- Two of these hold the foot of the hydraulic cylinder that lowers a granulator's screen bin. 80 a year.
- Datum: the cylinder's foot pin, 20 mm, which lies level.
- The machine's leg offers a flat upright steel face 35 mm behind the pin. Toward the machine's middle the face ends 23 mm from the cylinder's middle.
- The leg's foot plate lies 23 mm below the pin and juts 7 mm out from that face.
- The cylinder's eye is 25 mm wide and 40 mm across, and sits between the two lugs with 0.5 mm of play on each side.
- The cylinder stands about 16 degrees from upright, leaning away from the leg, and swings by less than two degrees.
- It pushes with up to 12.6 kN (40 mm bore at 100 bar), shared by both lugs.
- Indoors, in dust; moved by hand pump at each cleaning.

Each lug carries 6.3 kN from the pin to the leg. A flat plate does it: 15 mm of S355, 44 mm high, laser-cut and welded to the leg by its straight end.

The weld end is the part to check. The upright share, 6.0 kN at 35 mm, bends a 15 x 44 mm section to 44 MPa, well under what S355 stands. The inner lug overhangs the leg's edge by 5 mm and meets the leg over only 10 mm of its thickness; there the same load gives 65 MPa, still low. Its bead on that side goes into the corner behind the overhang. Both lugs are welded down their sides and along the top, since the lower edge clears the foot plate by only 1 mm. The bead that joins the foot plate to the leg must stop short of the lugs. In the hole the pin presses with 6,300 / (20 x 15) = 21 MPa, low enough for a plain steel bore that moves so little.

The nose is rounded about the pin and leaves 12 mm of metal round the hole. The hole is cut undersize and reamed to 20 H9 after welding, through both lugs, because welding would otherwise put the two out of line.

The part in CadQuery (millimetres):

```python
"""Cylinder lug, drawn lying flat: the pin runs along z through the origin, x points to the leg and y up."""

import cadquery as cq

PIN_D = 20
LEG_Y = (-360, 476)
LEG_W = 154
LEG_FACE = [y - LEG_W / 2 for y in LEG_Y]
LIFT_RAM_FOOT = (364, 88)
RAM_LUG_T, RAM_LUG_R = 15, 22

pin = LIFT_RAM_FOOT
radius = RAM_LUG_R
thick = RAM_LUG_T

reach = LEG_FACE[1] - pin[0]

result = (
    cq.Workplane("XY")
    .moveTo((reach - radius) / 2, 0)
    .rect(reach + radius, 2 * radius)
    .extrude(thick)
    .edges("|Z")
    .edges("<X")
    .fillet(radius - 1)
    .faces(">Z")
    .workplane(origin=(0, 0, 0))
    .hole(PIN_D)
)
```
